In a servo motor's stator each slot holds one side of two coils, which belong to different phases of a 200 V class winding. This part insulates one coil side from the iron and from the other coil.

- Datum: motor axis and the tooth's centreline. The tooth's flank is flat, 7.25 mm off the centreline, from 57 to 72.5 mm out.
- The slot's middle plane leaves the axis at 15° to the centreline. The other coil has its own liner beyond it.
- The slot opens to the bore through a 2.5 mm mouth, which no wire may enter.
- The nearest wires pass 0.27 mm from the flank and 0.54 mm from the middle plane.
- The stack is 150 mm long. Beyond both ends, insulators with 0.7 mm inside corners back the liner.
- At least 2 mm of surface from wire to iron at each end.
- Winding estimated at up to 135 °C.
- 72,000 a year.

The gap at the flank leaves room for a thin film only, so I take 0.25 mm PEN, cut on a steel-rule die and creased hot over a form. One strip does the whole job. It starts at the slot's middle, closes half of the mouth, runs 15.5 mm up the flank, crosses the slot's bottom and folds back down the middle as a 15 mm flap. The flap parts the phases and stays 0.03 mm on its own side of the middle plane.

The liner is 155 mm long, so 2.5 mm stands out at each end as creepage distance. The two creases beside the tooth have an outside radius of 0.7 mm, to lie in the insulators' corners.

Heat decides the film. PET is cheaper, but good for about 130 °C only, 5 °C under the estimate. PEN is good for about 155 °C, 20 °C over it; its creases need a hotter form than PET's. A heat run still has to confirm the winding's temperature.

CAD program (CadQuery, mm):

```python
"""Flap liner, of PEN film for the winding's heat. One of each slot's two liners runs on down the slot's middle, and parts the phases.

The origin is the corner of shoe and tooth: x = 0 lies 57 out from the motor's axis, y = 0 on the tooth's flank,
7.25 off its centreline, and z = 0 at the liner's end, 2.5 beyond the stack.
"""

from math import cos, radians, sin, tan
import cadquery as cq

TEETH = 12
LAMINATION_T = 0.5
LAMINATIONS = 300
STACK_L = LAMINATION_T * LAMINATIONS
TOOTH_W = 14.5
SHOE_AT = 57
YOKE_AT = 72.5
LINER_T, LINER_OVERHANG, LINER_PLAY, LINER_FLAP = 0.25, 2.5, 0.03, 15  # the overhang is the creepage way from wire to iron
CHEEK_T = 1.4
ROOT_R = CHEEK_T / 2  # rounds the insulator's inside corners, and the liners' creases that lie in them


def polar(r, angle):
    return r * cos(radians(angle)), r * sin(radians(angle))


def outline(points):
    """A closed outline through (u, v), or (u, v, corner radius)."""
    corners = [p[:2] for p in points]
    sketch = cq.Sketch().polygon(corners + corners[:1])
    for u, v, radius in (p for p in points if len(p) > 2):
        sketch = sketch.vertices(cq.selectors.NearestToPointSelector((u, v, 0))).fillet(radius).reset()
    return sketch


def slot_middle(x, gap):
    """The point at x that lies gap short of the slot's middle, measured from the corner of shoe and tooth."""
    half = radians(180 / TEETH)
    return x - SHOE_AT, x * tan(half) - gap / cos(half) - TOOTH_W / 2


LINER_L, LINER_W = STACK_L + 2 * LINER_OVERHANG, YOKE_AT - SHOE_AT
FLAP_END_AT = YOKE_AT - LINER_FLAP * cos(radians(180 / TEETH))
LINER_PATH = [slot_middle(SHOE_AT, 2 * LINER_PLAY + LINER_T * sin(radians(180 / TEETH))), (0, 0), (LINER_W, 0), slot_middle(YOKE_AT, LINER_PLAY), slot_middle(FLAP_END_AT, LINER_PLAY)]

t, (mouth_end, shoe, yoke, fold, flap_end) = LINER_T, LINER_PATH
inward, inner_fold = polar(t, 180 / TEETH - 90), slot_middle(YOKE_AT - t, LINER_PLAY + t)
end = [(*fold, 2 * t), flap_end, (flap_end[0] + inward[0], flap_end[1] + inward[1]), (*inner_fold, t)]
film = outline([mouth_end, (*shoe, ROOT_R), (*yoke, ROOT_R), *end, (LINER_W - t, t, ROOT_R - t), (t, t, ROOT_R - t), (t, mouth_end[1])])

result = cq.Workplane("XY").placeSketch(film).extrude(LINER_L)
```
